This upright spindle carries a vacuum chuck and raises it 4 mm to the probe tips. Heights in mm from the top of its guide bush, with the chuck raised.

- Bush: honed bronze, bore 14.
- Lift: a cross pin, 3 across, holds the foot at −25.5. The pin swings 2 out to one side as it lifts.
- An arm 6 thick is clamped round the spindle from 4.3 to 10.3 and stops it turning.
- Chuck hub: bore 8, underside at 10.5, top at 19, with an insulating disc on it that must not be touched. The hub turns 45° each way on the spindle.
- The hub's stop is a headless M2.5 screw, 10 long with 3.5 of thread and a plain shank. It crosses the axis at 16.5 and stands 2.5 out on one side.
- A press of 10 N at 25 from the axis may tip the chuck by 5 µm there, through play in the bush.
- 60 a year, greased lightly, indoors.

The tipping limit sets the fit. Raised, the spindle has about 25 mm left in its bush, so 5 µm at a radius of 25 mm allows only 0.005 mm of clearance. No ordinary pair of tolerances gives that, so each quill is ground to suit its own honed bush.

It is turned from stainless 303, which needs no plating that would alter the fit. Stem and spigot are ground in one setting, so the hub turns about the same axis on which the stem slides.

The stem is 14 mm across and 36 mm long. At the top it steps down to an 8 mm spigot, and the 3 mm wide shoulder carries the hub. A grinding wheel can't leave a sharp corner between them: the hub's square-edged bore would ride on the corner's radius and not sit on the shoulder. So the spigot has a relief groove at its root, 1 mm wide and 0.2 mm deep, where the wheel runs out. The groove's own corners are rounded by 0.2 mm at most, which keeps them below the spigot's surface. The spigot ends 0.2 mm below the hub's top, so it can't lift the insulating disc. The foot is flat, because the lift pin moves sideways under it.

The cross hole is threaded M2.5 in one half and reamed to 2.53 mm in the other. The stop's side load then falls on the screw's plain shank.

The part in OpenSCAD (millimetres):

```openscad
// Quill, with the chuck raised. The top of the guide bush is at z = 74.

$fn = 96;

eps = 0.01;
RUN = 0.03;  // on the hole for the screw's plain shank
MATCHED = 0.005;  // off a shaft that is ground to suit its own bore
SMALL_PIN_D = 2.5;  // the headless screw that stops the hub
LIFT = 4;
OVER_CENTRE = 7;  // the lift pin stops so many degrees past its dead centres
CAM_Z = 45;
CAM_PIN_D = 3;
QUILL_D = 14;
SPIGOT_D = 8;
RELIEF_W = 1;  // of the groove at the spigot's root, where the grinding wheel runs out
RELIEF_DEPTH = 0.2;  // also the largest radius in the groove's corners
LIFT_FACE = CAM_Z + LIFT / 2 * cos(OVER_CENTRE) + CAM_PIN_D / 2;
HUB_Z = 84.5;
INSULATOR_Z = 93;
TURN_PIN_Y = -3.5;
TURN_PIN_Z = 90.5;
TURN_PIN_THREAD_L = 3.5;

r = (QUILL_D - MATCHED) / 2;
spigot = (SPIGOT_D - MATCHED) / 2;
foot = LIFT_FACE;  // it stands on the lift pin
top = INSULATOR_Z - 0.2;

// A bore along +y that starts at the point at.
module drill(at, d, depth) {
    translate(at)
        rotate([-90, 0, 0])
            cylinder(d = d, h = depth);
}

difference() {
    rotate_extrude()
        polygon([
            [0, foot], [r - 0.3, foot], [r, foot + 0.3], [r, HUB_Z],
            [spigot - RELIEF_DEPTH, HUB_Z], [spigot - RELIEF_DEPTH, HUB_Z + RELIEF_W],
            [spigot, HUB_Z + RELIEF_W], [spigot, top - 0.3], [spigot - 0.3, top], [0, top]
        ]);
    drill([0, -spigot - eps, TURN_PIN_Z], SMALL_PIN_D, SPIGOT_D);  // M2.5
    drill([0, TURN_PIN_Y + TURN_PIN_THREAD_L, TURN_PIN_Z], SMALL_PIN_D + RUN, SPIGOT_D);  // bears the pin's shank
}
```
